- Last wheel and output shaft of a servo in one: 0.59 N m at stall, with 84 N sideways at z 17.
- Datum: the wheel's underside, z up.
- Driven 10.8 mm away by 9 teeth, module 0.6, 25 degrees, shift +0.25, z 0 to 5.3.
- Below: a fixed 6.47 mm brass bush, z 0 to 3.0, its top 0.6 mm necked to 6.1 mm, guides and carries it.
- Bearing 6 x 10 x 2.5 mm, z 9.1 to 11.6.
- A sensor shaft, 3 mm with flats 1.8 apart, rises to z 5.5. It must follow without play or side load.
- Horns: 25-tooth spline, 5.9 mm, up to z 16.6; a 2.6 mm thread-forming screw enters 7 mm.
- A 14.6 mm wheel turns above, 10.8 mm away, from z 5.3.
- Fixed stops from z 5.3, reaching in to 4.8 mm from the axis, face a radial line 96 degrees each side of neutral (straight away from the pinion) at 1.5 mm distance.
- 50,000 a year.

The mating pinion and distance call for 27 teeth of module 0.6. They carry 590 / 8.1 = 73 N, about 82 MPa at the root, so the piece is PA6-GF30. Wheel and shaft are one moulding with no joint to slip.

The wheel is cored from below, with six ribs between hub and rim, because a solid one would sink and lose its roundness. The bore is reamed to 6.5 mm for the bush, and its floor at z 3.0 takes the thrust.

Above, a full 6.7 mm shoulder stops the bearing's inner ring. Eight crush ribs hold the ring without needing a precise journal.

For the sensor, four ribs in a slot pinch only the tip of the flats. They turn the shaft without play but let it swivel, so it is hardly loaded sideways. A funnel leads it in.

The stops want a tab 3 mm wide; it reaches 6.6 mm out. The gate sits in the spline's end, where the drill for the screw removes it.

The part in build123d (millimetres):

```python
"""Output gear."""

import math
from collections import namedtuple
from itertools import product as pairs
from build123d import *

DRAFT, LONG_DRAFT = 1, 0.6
RIB_T = 1
DECK_Z = 21
LEAD_IN = 0.3
ROOT_R = 0.35
CLEAR = 0.2  # between faces that must not meet
CRUSH, CRUSH_RIB_D = 0.06, 0.6  # crush ribs are tight by this on the diameter
DRILL_CONE = 59  # half of a drill's point angle
Stage = namedtuple("Stage", "module pinion wheel face shift pressure_angle backlash root_gap")
STAGE_1 = Stage(0.3, 10, 47, 1.2, 0.4, 20, 0.07, 0.3)
STAGE_2 = Stage(0.3, 12, 48, 1.9, 0.3, 25, 0.06, 0.25)
STAGE_4 = Stage(0.6, 9, 27, 4.9, 0.25, 25, 0.03, 0.2)  # carries 73 N at stall
FAST_STAGES = (STAGE_1, STAGE_2)
TIP_RELIEF, WHEEL_1_RELIEF = 0.08, 0.1  # in modules: off the moulded pinions' tips, and off those of gear 1's wheel
END_PLAY = 0.2
DECK_GAP = 0.3
GEAR_GAP = END_PLAY + CLEAR  # a gear at the top of its float still clears its neighbour
GEAR_1_Z = DECK_Z + DECK_GAP
GEAR_2_Z = GEAR_1_Z + STAGE_1.face + GEAR_GAP
GEAR_3_Z = GEAR_2_Z + STAGE_2.face + GEAR_GAP
OUTPUT_Z = GEAR_3_Z
BEARING_BORE = 6
BEARING_W = 2.5
BEARING_RIBS = 8
BEARING_Z = 34.3
SHOULDER_D = 6.7
OUTPUT_BORE, ROUGH_BORE, REAM_SHORT = 6.5, 6.3, 0.5  # the reamer stops short of the floor
BUSH_TOP = 28.2
OUTPUT_HUB_D, OUTPUT_RIM_D, OUTPUT_WEB_T, OUTPUT_CORE_D = 8.6, 11.2, 1.4, 1.8
TAB_W = 3
TAB_R = 6.6
TAB_H = 3
SPLINE_TEETH, SPLINE_D, SPLINE_ROOT_D, SPLINE_L = 25, 5.9, 5.4, 3.6  # 25T servo spline
SPLINE_TIGHT_EVERY = 5
HORN_TOP = 43.8
HEAD_SEAT_DEPTH = 1
HORN_WEB_T = 1
HORN_CLEAR_D, HORN_PILOT_D, HORN_PILOT_L = 2.8, 2.3, 8
SPLINE_TOP = HORN_TOP - HEAD_SEAT_DEPTH - HORN_WEB_T
POT_SHAFT_D, POT_FLATS, POT_SLOT_H, POT_GRIP_L = 3, 1.8, 3, 1.3
POT_SHAFT_TOP = BUSH_TOP + POT_SLOT_H - 0.5


def disc(d, z, *places):
    """Circles at the height z."""
    with BuildSketch(Plane.XY.offset(z)) as sketch:
        with Locations(*places or [(0, 0)]):
            Circle(d / 2)
    return sketch.sketch


def pad(width, length, z, *places, r=0):
    """Rectangles at the height z."""
    with BuildSketch(Plane.XY.offset(z)) as sketch:
        with Locations(*places or [(0, 0)]):
            RectangleRounded(width, length, r) if r else Rectangle(width, length)
    return sketch.sketch


def level(builder, z):
    """The edges that lie flat at the height z."""
    return builder.edges().filter_by(lambda edge: all(abs((edge @ t).Z - z) < 1e-4 for t in (0, 0.3, 0.6)))


def rings(builder, z, *diameters):
    """The full circles at the height z, of about these diameters."""
    return level(builder, z).filter_by(lambda edge: edge.is_closed and any(abs(edge.length / math.pi - d) < 0.45 for d in diameters))


def toothed(stage, teeth, shift, z, thinning, addendum, dedendum):
    """An involute gear's outline; each root is one arc that runs smoothly into both flanks. Its first tooth points along +x."""
    module, pressure, step = stage.module, math.radians(stage.pressure_angle), 2 * math.pi / teeth
    pitch_r = module * teeth / 2
    base_r = pitch_r * math.cos(pressure)
    tip_r, root_r = pitch_r + module * (addendum + shift), pitch_r - module * (dedendum - shift)
    involute = lambda angle: math.tan(angle) - angle
    slope = lambda r: math.acos(min(base_r / r, 1))
    half = lambda r: (math.pi / 2 + 2 * shift * math.tan(pressure) - thinning / module) / teeth + involute(pressure) - involute(slope(r))
    polar = lambda r, angle: (r * math.cos(angle), r * math.sin(angle))
    foot_r = pitch_r
    for _ in range(12):  # the foot of the flank, from which a tangent arc just reaches the root circle
        gap = step / 2 - half(foot_r)
        foot_r = max(base_r, root_r / (math.cos(gap) - math.sin(gap) * math.tan(math.pi / 4 - (slope(foot_r) + gap) / 2)))
    radii = [foot_r + (tip_r - foot_r) * (k / 4) ** 1.5 for k in range(5)]
    with BuildLine() as tooth:
        rising = Spline(*[polar(r, -half(r)) for r in radii])
        falling = Spline(*[polar(r, half(r)) for r in reversed(radii)])
        ThreePointArc(rising @ 1, (tip_r, 0), falling @ 0)
        ThreePointArc(falling @ 1, polar(root_r, step / 2), polar(foot_r, step - half(foot_r)))
    with BuildSketch(Plane.XY.offset(z)) as sketch:
        make_face([edge.rotate(Axis.Z, 360 * k / teeth) for k in range(teeth) for edge in tooth.edges()])
    return sketch.sketch


def tip_reliefs(stage):
    """What comes off the pinion's tips and off the wheel's."""
    return (0, WHEEL_1_RELIEF) if stage is STAGE_1 else (TIP_RELIEF, 0)


def wheel(stage, z):
    mate, own = tip_reliefs(stage)
    thinning = stage.backlash if stage in FAST_STAGES else 0
    return toothed(stage, stage.wheel, -stage.shift, z, thinning, 1 - own, 1 + stage.root_gap - mate)


def serration(z, play=0, press=0):
    """The 25T servo spline, with a tooth toward the stop tab."""
    corners = ((-0.42, SPLINE_ROOT_D), (-0.1, SPLINE_D), (0.1, SPLINE_D), (0.42, SPLINE_ROOT_D))
    fits = [play if k % SPLINE_TIGHT_EVERY else -press for k in range(SPLINE_TEETH)]
    with BuildSketch(Plane.XY.offset(z)) as sketch:
        Polygon(*[Vector(0, -(d + fit) / 2).rotate(Axis.Z, (k + part) * 360 / SPLINE_TEETH) for k, fit in enumerate(fits) for part, d in corners], align=None)
    return sketch.sketch


def around(radius, count, centre=(0, 0), start=0):
    """Places evenly spaced on a circle."""
    return [Vector(centre) + Vector(radius, 0).rotate(Axis.Z, start + 360 * k / count) for k in range(count)]


face, seat, shoulder, neck, top = STAGE_4.face, BUSH_TOP - OUTPUT_Z, BEARING_Z - OUTPUT_Z, SPLINE_TOP - SPLINE_L - OUTPUT_Z, SPLINE_TOP - OUTPUT_Z
with BuildPart() as gear:
    extrude(wheel(STAGE_4, 0), face)
    # Cored from below, with six ribs between hub and rim
    extrude(disc(OUTPUT_RIM_D, 0), face - OUTPUT_WEB_T, taper=DRAFT, mode=Mode.SUBTRACT)
    extrude(disc(OUTPUT_HUB_D, 0), face - OUTPUT_WEB_T, taper=-DRAFT)
    fillet(level(gear, face - OUTPUT_WEB_T), ROOT_R)
    for angle in (0, 60, 120):
        extrude(pad(OUTPUT_RIM_D + 1, RIB_T, 1).rotate(Axis.Z, angle), face - OUTPUT_WEB_T - 1, taper=-DRAFT)
    # Shoulder all round, and journal with crush ribs, for the MR106 bearing
    rib_end = shoulder + BEARING_W - LEAD_IN
    extrude(disc(SHOULDER_D, face), shoulder - face, taper=LONG_DRAFT)
    fillet(rings(gear, face, SHOULDER_D), ROOT_R)
    extrude(disc(BEARING_BORE, shoulder), neck - shoulder, taper=LONG_DRAFT)
    ribs = around((BEARING_BORE + CRUSH - CRUSH_RIB_D) / 2, BEARING_RIBS, start=180 / BEARING_RIBS)
    extrude(disc(CRUSH_RIB_D, shoulder, *ribs), rib_end - shoulder)
    extrude(disc(CRUSH_RIB_D, rib_end, *ribs), 2 * LEAD_IN, taper=15)
    # Spline and stop tab
    extrude(serration(neck), SPLINE_L)
    with BuildSketch(Plane.XZ):
        Polygon((SPLINE_D / 2 - LEAD_IN - 0.1, top + 0.1), (SPLINE_D / 2 + 0.1, top + 0.1), (SPLINE_D / 2 + 0.1, top - LEAD_IN - 0.1), align=None)
    revolve(axis=Axis.Z, mode=Mode.SUBTRACT)
    extrude(pad(TAB_W, TAB_R, face, (0, -TAB_R / 2)), TAB_H)
    # Reamed bore that runs on the bush; its floor stands on the bush's end and takes every push on the horn
    extrude(disc(ROUGH_BORE, 0), seat, mode=Mode.SUBTRACT)
    extrude(disc(OUTPUT_BORE, 0), seat - REAM_SHORT, mode=Mode.SUBTRACT)
    extrude(disc(OUTPUT_BORE + 2 * LEAD_IN, 0), 2 * LEAD_IN, taper=45, mode=Mode.SUBTRACT)
    # Slot for the potentiometer. Four ribs pinch only the tip of its flats: they turn the shaft without play, and let it swivel and slide
    slot_top, grip = seat + POT_SLOT_H, POT_SHAFT_TOP - POT_GRIP_L - OUTPUT_Z
    extrude(pad(POT_SHAFT_D + 2 * CLEAR, POT_FLATS + CLEAR, seat, r=0.2), POT_SLOT_H, mode=Mode.SUBTRACT)
    ribs = list(pairs((-POT_SHAFT_D / 4, POT_SHAFT_D / 4), [side * (POT_FLATS - CRUSH + CRUSH_RIB_D) / 2 for side in (-1, 1)]))
    extrude(disc(CRUSH_RIB_D, grip, *ribs), slot_top - grip)
    extrude(disc(CRUSH_RIB_D, grip, *ribs), -2 * LEAD_IN, taper=15)
    # A funnel, shaped like the drill's point, leads the shaft in
    extrude(disc(ROUGH_BORE, seat - REAM_SHORT), 1.4, taper=DRILL_CONE, mode=Mode.SUBTRACT)
    # Cored shaft, drilled from the top for the horn screw
    extrude(disc(OUTPUT_CORE_D, slot_top), top - slot_top, taper=LONG_DRAFT, mode=Mode.SUBTRACT)
    extrude(disc(HORN_PILOT_D, top), -HORN_PILOT_L, mode=Mode.SUBTRACT)
    extrude(disc(HORN_PILOT_D, top - HORN_PILOT_L), -LEAD_IN, taper=DRILL_CONE, mode=Mode.SUBTRACT)
    extrude(disc(HORN_CLEAR_D, top), -0.7, taper=30, mode=Mode.SUBTRACT)

result = gear.part
```
